A mower's cutter frame hinges on two forks that stand out from a steel bulkhead. Please design the fork's cheek; two make a fork, and we need 1,200 a year.

The datum is the pin's axis, which runs across the machine 42 mm ahead of the bulkhead. The pin is 16 mm. Between the cheeks sits a boss 37 mm long, and the cheeks' inner faces are 39 mm apart. Under the pin's head there are 52 mm up to the near edge of its split-pin hole, and a 3 mm washer must fit in as well. The moving frame comes within 28 mm ahead of the axis.

If one corner of the cutter hits a stump, a cheek takes 2 kN fore and aft. On a cross slope the frame leans on one cheek with 450 N sideways. The bulkhead is 2.66 mm sheet, welded and painted. Mud and wet grass.

The pin sets the thickness: 52 − 39 − 3 leaves 10 mm for two cheeks, so 5 mm each at most. I use 4.76 mm S235 plate, laser cut flat, welded to the bulkhead and painted with it.

The sideways push governs the shape. 450 N at 42 mm is 18.9 N m at the weld. A root 90 mm tall has a section modulus of 90 × 4.76² / 6 = 340 mm³, so it sees 56 MPa. The tall root also spreads the load over the thin bulkhead.

From there the lug tapers to a rounded nose 22 mm ahead of the pin, inside the 28 allowed. About 14 mm of steel remains round the 16.3 mm hole. The stump load bears on the hole with 2,000 / (16 × 4.76) = 26 MPa.

The model, in CadQuery:

```python
"""Pivot lug."""

import cadquery as cq

PLATE = 4.76
BULKHEAD_X = 182
PIVOT = (140, 235)
PIVOT_PIN = (16, 60, 25, 4.5, 4, 54)


reach = BULKHEAD_X - PIVOT[0]
lug = (
    cq.Workplane("XZ")
    .polyline([(reach, -45), (reach, 45), (-22, 14), (-22, -14)])
    .close()
    .extrude(PLATE)
    .edges("|Y and <X")
    .fillet(18)
    .faces("<Y")
    .workplane(origin=(0, 0, 0))
    .hole(PIVOT_PIN[0] + 2 * 0.15)
)

result = lug
```
